- Upright of a small pick head: it carries the vertical guide and screw drive, and ends the stroke.
- Datum: guide rail's seat y = 0 (rearward positive), its centreline x = 0, lower carriage holes z = 0.
- Carriage plate at y = 28: 4.5 mm holes at x = ±5.5, z = 0 and 13. A 14 x 1 mm flat cable enters through it at z = 20 to 26, x = -2, and climbs past its top at z = 63.
- Rail: 130 mm long, M3 holes every 20 mm from z = -4.
- Motor on top: 28 mm square, 22 mm pilot 2 mm high, M2.5 screws on a 23 mm square. Its screw runs down at y = 14.3.
- Nut: 14 mm wide along y, 10 mm high, from x = -7 to its holder at x = 15; underside travels from z = -8 to 88.
- A cable loop moves beside the lower part at x < -12. Tube tops pass at z = -15.
- Loads: 26 N from the nut at the stops; 13 N, 25 mm ahead of the rail.
- 60 a year.

Rail, screw and carriage must stay parallel, so one block of 6061, milled all round from 30 mm square bar, holds all three. It is painted, with the rail's seat, the carriage's face, the motor's seat and register, the pocket and the threads masked.

- A pocket from the right, 16 mm wide, takes the nut with 1 mm each side. It is 106 mm long, the 96 mm stroke plus the nut, so its ends are the stops.
- At the top only 1.5 mm remains under the motor's register. 26 N across the 16 mm pocket bends it to about 10 MPa.
- The foot ends at z = -10, 5 mm over the tubes.
- The front wall, 6.3 mm, takes the rail's M3 threads; the rear wall, 5.7 mm, takes four M4.
- Below the top 11 mm the left side is cut back to x = -10.5, clear of the cable loop. The top keeps full width for the motor's screws.
- A groove 1.3 mm deep in the back leads the flat cable up without pinching it.
- A 4.5 mm hole at the foot lets grease reach the screw.

The part in CadQuery (millimetres):

```python
"""Column. Carries the Z rail and motor; the ends of its pocket stop the nut.
The origin lies 25 ahead of the rail's seat and 4 above the lower carriage holes: the brief's y = 0 is y = 25 here, and its z = 0 is z = -4"""

import cadquery as cq

MOTOR_PILOT = 22
RIBBON_W, RIBBON_T = 14, 1
RIBBON_ROOM = RIBBON_W + 1
TOOL = (-184, 94, 169)
CARRIAGE_X = TOOL[0] - 2
Z_RANGE = [-59, 37]
COLUMN_W, COLUMN_Y, COLUMN_Z = 28, 39, (-14, 98)  # its foot passes 5 over the tallest tube
COLUMN_FRONT, COLUMN_BACK = COLUMN_Y - COLUMN_W / 2, COLUMN_Y + COLUMN_W / 2
COLUMN_LEFT, COLUMN_HEAD = -10.5, COLUMN_Z[1] - 11  # under its head, the left side makes room for the Z cable loop
COLUMN_BOLTS = [(x, z) for x in (-5.5, 5.5) for z in (-4, 9)]
GROOVE_Z, GROOVE_DEPTH = (15, 66), RIBBON_T + 0.3  # for the flat cable, in the column's back
GREASE_HOLE = (COLUMN_Y, COLUMN_Z[0] + 5)
SCREW_Y = COLUMN_Y + 0.3
POCKET_W = 16
POCKET_FLOOR = -8
NUT_Z = 47
NUT_H = 10
Z_MOTOR_HOLES = [(u, v) for u in (-11.5, 11.5) for v in (-11.5, 11.5)]
Z_RAIL_Z = 52
Z_RAIL_SCREWS = [(0, Z_RAIL_Z + 20 * k) for k in range(-3, 3)]  # its seventh hole lies above the column
PITCH = {2.5: 0.45, 3: 0.5, 4: 0.7, 5: 0.8, 6: 1, 10: 1.5}
LEAD_IN = 0.4
REGISTER = MOTOR_PILOT + 0.1


def block(x, y, z):
    return cq.Workplane("XY").box(x[1] - x[0], y[1] - y[0], z[1] - z[0], centered=False).translate((x[0], y[0], z[0]))


def seat(body, d, depth):
    """A bore with a lead-in."""
    return body.pushPoints([(0, 0)]).hole(d, depth).faces(">Z").edges("%CIRCLE").chamfer(LEAD_IN)


def tapped(body, spots, d, depth):
    """A blind thread, drilled four pitches deeper."""
    body = body.pushPoints(spots).hole(d, depth)
    return body.pushPoints(spots).hole(round(d - PITCH[d], 2), depth + 4 * PITCH[d])


w, (low, top), cable_x = COLUMN_W / 2, COLUMN_Z, CARRIAGE_X - TOOL[0]

pocket = block(
    (POCKET_FLOOR, w),
    (SCREW_Y - POCKET_W / 2, SCREW_Y + POCKET_W / 2),
    (NUT_Z + Z_RANGE[0], NUT_Z + NUT_H + Z_RANGE[1]),
).edges("|X").fillet(3.2)
groove = block(
    (-COLUMN_W, cable_x + RIBBON_ROOM / 2),
    (COLUMN_BACK - GROOVE_DEPTH, COLUMN_BACK),
    GROOVE_Z,
).edges("|Y").fillet(3.2)

column = (
    block((COLUMN_LEFT, w), (COLUMN_FRONT, COLUMN_BACK), COLUMN_Z)
    .union(block((-w, w), (COLUMN_FRONT, COLUMN_BACK), (COLUMN_HEAD, top)))
    .cut(pocket)
    .cut(groove)
)

column = column.copyWorkplane(cq.Workplane("XY", origin=(0, SCREW_Y, top)))
column = seat(column, REGISTER, 2.5).pushPoints([(0, 0)]).hole(8, 10)
column = tapped(column, Z_MOTOR_HOLES, 2.5, 7)

result = (
    column
    .copyWorkplane(cq.Workplane("XZ", origin=(0, COLUMN_FRONT, 0)))
    .pushPoints(Z_RAIL_SCREWS)
    .hole(3, COLUMN_W / 2)
    .copyWorkplane(cq.Workplane("XZ", origin=(0, COLUMN_BACK, 0)))
    .pushPoints(COLUMN_BOLTS)
    .circle(4 / 2)
    .cutBlind(COLUMN_W / 2)
    .copyWorkplane(cq.Workplane("YZ", origin=(COLUMN_LEFT, 0, 0)))
    .pushPoints([GREASE_HOLE])
    .circle(4.5 / 2)
    .cutBlind(POCKET_FLOOR - COLUMN_LEFT)
)
```
